The body of a small air gripper holds its cylinder, jaw hinges and speed valve. Datum: base centre, z up, x across the width. 20,000 a year.
- Piston: 20 mm bore; its seal works from z = 11.6 to 19.3.
- Covers: 21 mm seats; 1 mm DIN 472 circlips starting at z = 1.5 and 36.5.
- Jaws: 9.92 wide, reaching down to z = 42.9, on 3.97 mm pins along y at x = ±15, z = 50; 165 N each.
- M5 threads: base (-16, -9.3) and (16, 9.3); broad faces x = ±15, z = 28.5; right face y = ±9.3, z = 35.
- Left face: M5 ports at y = -8 (front) and y = 8 (rear), z = 21.5; M6 x 0.75 valve at y = 8, z = 7, its 1.2 mm seat 9.5 deep.
- Front port feeds above the piston; rear port feeds below it through the valve.
- Square 4 mm switches slide along both narrow faces.
- Proof pressure 1.05 MPa. Room: 30 thick, 50 wide.

The switch grooves run the full height, so I extrude the section in 6063-T6 and saw it to 55 mm. Lips 3.2 mm apart hold a 4 mm switch. At 42 x 27 mm the thinnest wall beside the pressurised bore is 1.7 mm, and proof pressure puts 1.05 x 10.3 / 1.7 = 6.4 MPa in it.

Boring, drilling and slotting follow, then honing and hard anodising, because seals slide in the bore. A slot 10 wide and 13 deep guides the jaws and leaves cheeks of 8.5 mm for the pins. An M3 thread at each pin takes a set screw.

The rear port reaches the valve through a 2.3 mm drilling from the base, in the corner that the base threads leave free; a pressed ball plugs it. The 1.2 mm orifice stops short of the bore, so a scallop cut from the bore meets it. Where the front air way enters, the bore is relieved to 20.6 mm with sloping ends, so the piston's seal passes it uncut at assembly.

CAD program (CadQuery, mm):

```python
"""Body."""

from math import isclose, radians, tan
import cadquery as cq

M3 = (3, 0.5, 2.5)
M5 = (5, 0.8, 4.2)
M6_FINE = (6, 0.75, 5.2)
EDGE = 0.3  # broken edges, countersinks and lead-ins
FINE_EDGE = 0.2
DRILL_POINT = 118
TAP_LEAD, RUN_OUT = 2.5, 4  # pitches by which tap and drill go past a blind hole's full thread
HARD_COAT = 0.025
BODY_W, BODY_T, BODY_H, CORNER = 42, 27, 55, 1
BAND_W, BAND_DEPTH, BAND_SLOPE = 20, 0.3, 0.4
MOUTH_W, MOUTH_X, MOUTH_R = 5.4, 17.8, 0.4  # groove in each narrow face for a square 4 x 4 magnetic switch, slid in from the base
LIP_GAP, LIP_X, LIP_LAND = 3.2, 17.3, 0.5  # the switch's set screw lifts it against these lips
GROOVE_W, GROOVE_X, GROOVE_FLOOR, GROOVE_R = 4.4, 16.2, 12, 1
SLOT_W, SLOT_DEPTH = 10, 13
RECESS_D = 22
PIVOT_X, PIVOT_Z, PIN_D = 15, 50, 4
SET_SCREW_Y = 10
FRONT_X, FRONT_Z = 15, 28.5  # M5 mounting threads in both broad faces
SIDE_Y, SIDE_Z = 9.3, 35  # M5 mounting threads in the narrow face without the valve
BASE_X, BASE_Y = 16, 9.3  # M5 mounting threads on a diagonal of the base
FRONT_DEPTH, SIDE_DEPTH, BASE_DEPTH, PORT_DEPTH, SET_SCREW_DEPTH = 8.5, 8, 10, 5, 5  # of full thread
BORE_D, LOCATING_D = 20, 21  # each cover seals in the bore, its flange in a seat; the lower seat is also the locating recess
SEAT_D = LOCATING_D + 2 * HARD_COAT  # in the middle of H9 after anodising
CLIP_GROOVE_D, CLIP_GROOVE_W, CLIP_T = 22, 1.1, 1  # DIN 472 for a 21 bore
LOCATING_DEPTH, COVER_FLANGE_T, GUIDE_FLANGE_T = 1.5, 0.9, 6.5
RELIEF_D, RELIEF_W, SEAL_LEAD = 20.6, 2, 1  # the bore's mouths and its relief at the air way clear the free O-rings
SHOULDER = (SEAT_D - RELIEF_D) / 2  # at 45 degrees; it stops a cover's flange
CLIP_PLAY = 0.1  # end play that lets the circlips seat; the air presses both covers out against them
COVER_Z = LOCATING_DEPTH + CLIP_T
GUIDE_Z, GUIDE_H, RECESS_Z, RECESS_LEAD = 26, 10.5, 39, 1.2
UPPER_CLIP_Z = GUIDE_Z + GUIDE_H
CLIP_GROOVES_Z = (LOCATING_DEPTH, UPPER_CLIP_Z + CLIP_T - CLIP_GROOVE_W)
BORE_ENDS_Z = (COVER_Z + COVER_FLANGE_T + CLIP_PLAY, UPPER_CLIP_Z - GUIDE_FLANGE_T - CLIP_PLAY)
PORT_Y, PORT_Z = 8, 21.5  # M5 x 0.8 ports: the front one closes, the rear one opens
VALVE_Z = 7
VALVE_THREAD_DEPTH, VALVE_DEPTH = 8.2, 9.5  # for a bottoming tap
VALVE_GLAND_D, VALVE_GLAND_W, VALVE_SINK_D = 6.2, 1.3, 6.5
AIRWAY_D, AIRWAY_DEPTH = 1.8, 16.6  # from the closing port into the bore's relief
ORIFICE_D, ORIFICE_DEPTH = 1.2, 11.3  # the needle's seat
SCALLOP_D, SCALLOP_W, SCALLOP_AT = 10, 1.5, (-5.5, 6, VALVE_Z)  # cut from the bore out to the orifice
RISER_X, RISER_D, RISER_DEPTH = 14, 2.3, 20.5  # from the opening port down to the needle
BALL_D = 2.5
BALL_SEAT_D, BALL_SEAT_DEPTH = BALL_D - 0.03, 3  # reamed


def half_section(points):
    """The half section of a round piece, from (radius, z) corners."""
    return cq.Workplane("XZ").polyline(points).close()


def point_length(d):
    return d / 2 / tan(radians(DRILL_POINT / 2))


def tap_depth(thread, depth):
    return depth + TAP_LEAD * thread[1]


def drill_depth(thread, depth):
    return depth + RUN_OUT * thread[1]


def drilling(d, depth):
    """What a drill takes out below z = 0."""
    return half_section([(0, 0), (0, -depth - point_length(d)), (d / 2, -depth), (d / 2, 0)]).revolve()


def tapping(thread, depth, drilled=None):
    """What drill, countersink and tap take out below z = 0."""
    r, tapped = thread[0] / 2, tap_depth(thread, depth)
    return (
        half_section([(0, 0), (0, -tapped), (r, -tapped), (r, -EDGE), (r + EDGE, 0)])
        .revolve()
        .union(drilling(thread[2], drilled or drill_depth(thread, depth)))
    )


def on_narrow_face(side, y, z):
    return cq.Plane(origin=(side * BODY_W / 2, y, z), xDir=(0, 0, 1), normal=(side, 0, 0))


def on_broad_face(side, x, z):
    return cq.Plane(origin=(x, side * BODY_T / 2, z), xDir=(0, 0, 1), normal=(0, side, 0))


def on_base(x, y):
    return cq.Plane(origin=(x, y, 0), xDir=(1, 0, 0), normal=(0, 0, -1))


def cut_at(part, tool, planes):
    """Cuts the tool out of the part at each of the planes."""
    for plane in planes:
        part = part.cut(tool.val().moved(plane.location))
    return part


def extruded_body():
    """The extruded outline: chamfered corners, a band in each broad face, a switch groove in each narrow one."""
    x, y = BODY_W / 2, BODY_T / 2
    return (
        cq.Workplane("XY")
        .polyline([
            (0, 0), (GROOVE_FLOOR, 0), (GROOVE_FLOOR, GROOVE_W / 2), (GROOVE_X, GROOVE_W / 2),
            (LIP_X - LIP_LAND, LIP_GAP / 2), (LIP_X, LIP_GAP / 2), (MOUTH_X, MOUTH_W / 2), (x, MOUTH_W / 2),
            (x, y - CORNER), (x - CORNER, y), ((BAND_W + BAND_SLOPE) / 2, y),
            ((BAND_W - BAND_SLOPE) / 2, y - BAND_DEPTH), (0, y - BAND_DEPTH),
        ])
        .close()
        .extrude(BODY_H)
        .edges(cq.selectors.NearestToPointSelector((GROOVE_FLOOR, GROOVE_W / 2, BODY_H / 2)))
        .fillet(GROOVE_R)
        .edges(cq.selectors.NearestToPointSelector((x, MOUTH_W / 2, BODY_H / 2)))
        .fillet(MOUTH_R)
        .mirror("XZ", union=True)
        .mirror("YZ", union=True)
    )


def bore_mouth(z, inward):
    """From a cover's seat over its shoulder and the O-ring's lead-in into the bore."""
    return [(SEAT_D / 2, z - inward * SHOULDER), (RELIEF_D / 2, z), (BORE_D / 2, z + inward * SEAL_LEAD)]


def upper_bore():
    """Top recess, the rod guide's seat and the mouth of the bore, from the top down."""
    recess = RECESS_D / 2
    return [(recess + EDGE, BODY_H), (recess, BODY_H - EDGE), (recess, RECESS_Z + RECESS_LEAD), (SEAT_D / 2, RECESS_Z),
            *bore_mouth(BORE_ENDS_Z[1], -1)]


def bore_relief():
    """Takes the piston's seal past the closing air way untouched, from the top down."""
    top, foot = PORT_Z + RELIEF_W / 2, PORT_Z - RELIEF_W / 2
    return [(BORE_D / 2, top + SEAL_LEAD), (RELIEF_D / 2, top), (RELIEF_D / 2, foot), (BORE_D / 2, foot - SEAL_LEAD)]


def lower_bore():
    """Locating recess, the rear cover's seat and the mouth of the bore, from the base up."""
    return [(SEAT_D / 2 + EDGE, 0), (SEAT_D / 2, EDGE), *bore_mouth(BORE_ENDS_Z[0], 1)]


def slot_entries(part, length, width):
    """The four upright edges at the ends of a slot along x."""
    return part.edges("|Z").filter(
        lambda edge: isclose(abs(edge.Center().x), length / 2, abs_tol=1e-5)
        and isclose(abs(edge.Center().y), width / 2, abs_tol=1e-5))


body = extruded_body()
# jaw slot with its lead-ins, and broken edges round both ends
body = body.cut(
    cq.Workplane("XY", origin=(0, 0, BODY_H - SLOT_DEPTH))
    .box(BODY_W, SLOT_W, SLOT_DEPTH, centered=(True, True, False))
)
body = slot_entries(body, BODY_W, SLOT_W).chamfer(EDGE)
body = body.edges("<Z or >Z").chamfer(FINE_EDGE)
# cylinder, cover seats and circlip grooves
body = body.cut(
    half_section([(0, 0), *lower_bore(), *bore_relief()[::-1], *upper_bore()[::-1], (0, BODY_H)]).revolve()
)
for z in CLIP_GROOVES_Z:
    body = body.cut(cq.Workplane("XY", origin=(0, 0, z)).circle(CLIP_GROOVE_D / 2).extrude(CLIP_GROOVE_W))
# pivot holes and their set screws
for side in (-1, 1):
    for x in (-PIVOT_X, PIVOT_X):
        body = (
            body.copyWorkplane(cq.Workplane(on_broad_face(side, x, PIVOT_Z)))
            .cskHole(PIN_D, PIN_D + 2 * EDGE, 90, BODY_T / 2)
        )
body = cut_at(body, tapping(M3, SET_SCREW_DEPTH), [on_narrow_face(side, SET_SCREW_Y, PIVOT_Z) for side in (-1, 1)])
# mounting threads
body = cut_at(body, tapping(M5, FRONT_DEPTH, BODY_T / 2),
              [on_broad_face(side, x, FRONT_Z) for side in (-1, 1) for x in (-FRONT_X, FRONT_X)])
body = cut_at(body, tapping(M5, SIDE_DEPTH), [on_narrow_face(1, y, SIDE_Z) for y in (-SIDE_Y, SIDE_Y)])
body = cut_at(body, tapping(M5, BASE_DEPTH), [on_base(-BASE_X, -BASE_Y), on_base(BASE_X, BASE_Y)])
# ports, valve chamber and air ways
body = cut_at(body, tapping(M5, PORT_DEPTH, VALVE_DEPTH), [on_narrow_face(-1, y, PORT_Z) for y in (-PORT_Y, PORT_Y)])
valve_plane = on_narrow_face(-1, PORT_Y, VALVE_Z)
body = (
    body.copyWorkplane(cq.Workplane(valve_plane))
    .cboreHole(M6_FINE[0], VALVE_GLAND_D, VALVE_GLAND_W, VALVE_THREAD_DEPTH)
)
body = body.copyWorkplane(cq.Workplane(valve_plane)).cskHole(M6_FINE[2], VALVE_SINK_D, 90, VALVE_DEPTH)
body = (
    body.copyWorkplane(cq.Workplane(valve_plane).workplane(offset=-VALVE_DEPTH))
    .cskHole(ORIFICE_D, ORIFICE_D + 2 * EDGE, 90, ORIFICE_DEPTH - VALVE_DEPTH)
)
body = body.cut(cq.Workplane("XY", origin=SCALLOP_AT).cylinder(SCALLOP_W, SCALLOP_D / 2))
body = cut_at(body, drilling(AIRWAY_D, AIRWAY_DEPTH), [on_narrow_face(-1, -PORT_Y, PORT_Z)])
body = cut_at(body, drilling(RISER_D, RISER_DEPTH), [on_base(-RISER_X, PORT_Y)])
body = (
    body.copyWorkplane(cq.Workplane(on_base(-RISER_X, PORT_Y)))
    .cskHole(BALL_SEAT_D, BALL_D + 2 * FINE_EDGE, 90, BALL_SEAT_DEPTH)
)

result = body
```
